We need a holder for the warning beacon on a rail cart. The beacon lies on its side with its axis level, 80 mm above a horizontal 10 mm steel platform. Its flat back is 90 mm across and has three M5 threads, 12 mm deep, on a 60 mm circle, one of them straight above the axis. It reaches 140 mm forward from that back and weighs 0.33 kg. Expect a hand to lean on its front end with 100 N. The foot of a sheet hood stands 80 mm to one side of the axis. The cart works indoors among grinding dust and is painted after the frame is finished. We build 30 a year.

A flat upright plate is enough: the beacon screws to its front and its lower edge is welded to the platform. I cut it by laser from 5 mm S235, so there is nothing to fold.

The plate is 90 mm wide, like the beacon's back, and well clear of the hood's foot. A hand pressing 100 N on the front end puts 14 N m into it. Over 90 x 5 mm that is 37 MPa, so it needs no rib.

It stands 120 mm high. The top screw is at 110 mm, which leaves 10 mm from its centre to the edge. The three holes are 5.5 mm for M5. An M5 x 16 screw from behind then has 11 mm in the beacon's 12 mm thread. The upper corners are rounded to 10 mm, since people reach past them.

The part in CadQuery (millimetres):

```python
"""Beacon bracket. The origin lies on the beacon's axis, 80 mm above the platform; y points up, and z forward from the plate's back."""

import math
import cadquery as cq

CLEAR = {3: 3.4, 4: 4.5, 5: 5.5, 6: 6.6, 8: 9, 10: 11, 12: 13.5, 14: 15.5, 16: 17.5}


def ring(d, count, start=0):
    """Places on a bolt circle."""
    turns = [math.radians(start + 360 * k / count) for k in range(count)]
    return [(d / 2 * math.cos(a), d / 2 * math.sin(a)) for a in turns]


BEACON_UP = 80
BEACON_D = 90
BRACKET_H, BRACKET_T = 120, 5
BEACON_BOLTS = ring(60, 3, 90)

bracket = (
    cq.Workplane("XY")
    .center(0, BRACKET_H / 2 - BEACON_UP)
    .rect(BEACON_D, BRACKET_H)
    .extrude(BRACKET_T)
    .edges("|Z and >Y")
    .fillet(10)
)
holes = (
    cq.Workplane("XY")
    .pushPoints(BEACON_BOLTS)
    .circle(CLEAR[5] / 2)
    .extrude(BRACKET_T)
)

result = bracket.cut(holes)
```
